A driverless parts cart has a frame of horizontal members that meet at eight uprights along its two sides. Each upright takes clamp joints made for 28 mm round members. With the lower joint's centre as datum, the upper joint's centre is 220 mm above it, and on four uprights a side rail also joins at 70 or 140 mm. Each end joint embraces 40 mm of the upright, 20 mm to either side of its centre.

Someone who pushes the cart off its lane may put 200 N sideways on one upper joint while the lower one holds. The cart works indoors in the dry, and fitters move the side rails with hand tools. 160 uprights are needed a year.

The joints settle the 28 mm outside diameter, so what remains is wall, length and ends. Steel pipe with a 0.7 mm wall has a section modulus of about 400 mm³, if its thin resin skin is counted as steel. If one post took the whole push, 200 N × 220 mm = 44 N m would give 110 MPa, against 235 for S235. A heavier wall would only add mass.

The post runs through both end joints instead of stopping between them, so members can meet it from several sides at one level. Its length is 220 + 2 × 20 = 260 mm, which fills each joint's full grip and ends flush with it.

It has no holes or flats, so a side rail can be clamped at any height and moved later. The pipe is bought with a bonded resin skin. Sawing square and deburring is the only work, and it needs no paint.

The model, in CadQuery:

```python
"""Corner post. Origin: at its mid-length, 110 mm above the lower joint's centre; z runs up along it."""

import cadquery as cq

PIPE_D, PIPE_WALL = 28, 0.7  # lean pipe as sold, a steel core in a bonded resin skin; both are drawn as one wall
PIPE_R = PIPE_D / 2
LOW_Z, UP_Z = 190, 410  # levels of the pipes
JOINT_W = 40
CUT = UP_Z - LOW_Z + JOINT_W  # sawn length

result = (
    cq.Workplane("XY")
    .circle(PIPE_R)
    .circle(PIPE_R - PIPE_WALL)
    .extrude(CUT / 2, both=True)
)
```
